A camera head pans on a fixed spindle. This part joins that spindle to the robot and houses a slip ring. Datum: the pan axis, at the tops of the supporting pillars.

- Pillars: four, with M6 threads, on an 86 square. Their screws have 12 mm washers.
- Spindle: flange 56 across and 6 thick, pilot 24, four M5 screws on a 43 circle, seated at height 36.
- The turning head's underside is at 44.
- Slip ring: 22 mm body hanging down, flange 44, three M3 screws on a 35 circle, flange face at 16. Its rotor reaches 14 mm up along the axis.
- A 104 square gasket seals below.
- Load: 6.2 kg, 136 mm up, at 2 g sideways.
- Splashes must not stand round the spindle.
- One per robot, 60 robots a year.

Sideways load is 6.2 × 9.81 × 2 = 122 N, or 16.5 N·m at the pillars. Even across the diagonal that is only 136 N per screw, so access and alignment shape this part more than strength. I mill it from 6061 in two set-ups; at 60 a year a casting pattern would save little.

The foot is 104 mm square and 10 thick, to cover the gasket. Above it a neck 96 mm across rises to 42. Its corners are cut back 21 mm, which leaves 7.8 mm from each screw's centre to the neck, enough for the washers' 6 mm radius.

The spindle's flange sinks into a recess 57 mm wide and 6 deep, so it ends flush, 2 mm under the turning head. A channel 16 mm wide drains the recess to the front.

From below, a room 60 mm wide and 16 deep takes the slip ring. The 20 mm of metal between the two holds both sets of threads, and the 24 mm bore passes the rotor. Shallow flutes mark the sides.

CAD program (FreeCAD, mm):

```python
"""Pan base. Heights are above the floor, so the pillars' tops are at z = 582; the pan axis is x = y = 0, and the front is at -x."""

import math

import FreeCAD as App
import Part
from FreeCAD import Vector

PITCH = {3: 0.5, 4: 0.7, 5: 0.8, 6: 1, 8: 1.25}
CLEAR = {3: 3.4, 4: 4.5, 5: 5.5, 6: 6.6}
DRILL_POINT = 118
LEAD_IN = 0.5
KING_FLANGE_D, KING_FLANGE_T, KING_PCD, KING_PILOT = 56, 6, 43, 24
PEDESTAL_Z = 582
BASE_W = 104
BASE_T = 10
BASE_BOLTS = 86
NECK_W, NECK_CHAMFER, NECK_TOP = 96, 21, 624
NECK_FLUTES = [(-14, 12, 3), (0, 6, 0.6), (14, 12, 3)]  # place, width and depth
NECK_ROOM, NECK_DRAIN = (60, 16), 16
SLIP_PCD = 35
PAN_FLANGE_Z = NECK_TOP - KING_FLANGE_T
X, Z = Vector(1, 0, 0), Vector(0, 0, 1)


def square_block(width, height, z):
    """A square block about the pan axis, standing on z."""
    return Part.makeBox(width, width, height, Vector(-width / 2, -width / 2, z))


def upright_edges(shape):
    return [e for e in shape.Edges if e.BoundBox.ZLength > 1]


def circle_of(diameter, count, start=45):
    return [(diameter / 2 * math.cos(a), diameter / 2 * math.sin(a)) for a in (math.radians(start + 360 * i / count) for i in range(count))]


def square_of(length):
    return [(x * length / 2, y * length / 2) for x in (-1, 1) for y in (-1, 1)]


def on_top(points, z):
    return [App.Placement(Vector(x, y, z), App.Rotation()) for x, y in points]


def underneath(points, z):
    return [App.Placement(Vector(x, y, z), App.Rotation(X, 180)) for x, y in points]


def bore(places, *steps, lead=LEAD_IN, point=False):
    """Cutters for a round hole down from each place, in steps of (diameter, depth), with a lead-in; it ends flat or in the drill's point."""
    side, top = [(0, 0)], 0
    for d, depth in steps:
        side += [(d / 2 + lead, 0), (d / 2, -lead)] if lead and not top else [(d / 2, -top)]
        side.append((d / 2, -depth))
        top = depth
    tip = top
    if point:
        tip += steps[-1][0] / 2 / math.tan(math.radians(DRILL_POINT / 2))
    side += [(0, -tip), (0, 0)]
    rim = Part.makePolygon([Vector(r, 0, z) for r, z in side])
    cutter = Part.Face(rim).revolve(Vector(0, 0, 0), Z, 360)
    return [cutter.transformed(place.toMatrix()) for place in places]


def tapped(places, size, depth):
    """A coarse thread, drilled four pitches deeper."""
    core = round(size - PITCH[size], 1)
    return bore(places, (size, depth), (core, depth + 4 * PITCH[size]), lead=0, point=True)


def clearance(places, size, depth):
    return bore(places, (CLEAR[size], depth), lead=0)


SLIP_HOLES = circle_of(SLIP_PCD, 3, 0)
SLIP_Z = PEDESTAL_Z + NECK_ROOM[1]

plate = square_block(BASE_W, BASE_T, PEDESTAL_Z)
plate = plate.makeFillet(4, upright_edges(plate))

neck_z = PEDESTAL_Z + BASE_T
neck = square_block(NECK_W, NECK_TOP - neck_z, neck_z)
neck = neck.makeChamfer(NECK_CHAMFER, upright_edges(neck))
for x, width, depth in NECK_FLUTES:
    radius = (width ** 2 / 4 + depth ** 2) / (2 * depth)
    for side in (-1, 1):
        centre = Vector(x, side * (NECK_W / 2 + radius - depth), neck_z)
        neck = neck.cut(Part.makeCylinder(radius, NECK_TOP - neck_z, centre))

base = plate.fuse(neck).removeSplitter()

cutters = bore(on_top([(0, 0)], NECK_TOP), (KING_FLANGE_D + 1, KING_FLANGE_T), lead=0)
cutters.append(Part.makeBox(NECK_W, NECK_DRAIN, KING_FLANGE_T, Vector(-NECK_W, -NECK_DRAIN / 2, PAN_FLANGE_Z)))  # drains that recess to the front
cutters += bore(on_top([(0, 0)], PAN_FLANGE_Z), (KING_PILOT, PAN_FLANGE_Z - PEDESTAL_Z))
cutters += tapped(on_top(circle_of(KING_PCD, 4), PAN_FLANGE_Z), 5, 11)
cutters += bore(underneath([(0, 0)], PEDESTAL_Z), NECK_ROOM, lead=0)
cutters += tapped(underneath(SLIP_HOLES, SLIP_Z), 3, 7)
cutters += clearance(on_top(square_of(BASE_BOLTS), PEDESTAL_Z + BASE_T), 6, BASE_T)
for cutter in cutters:
    base = base.cut(cutter)

result = base.removeSplitter()
Part.show(result)
```
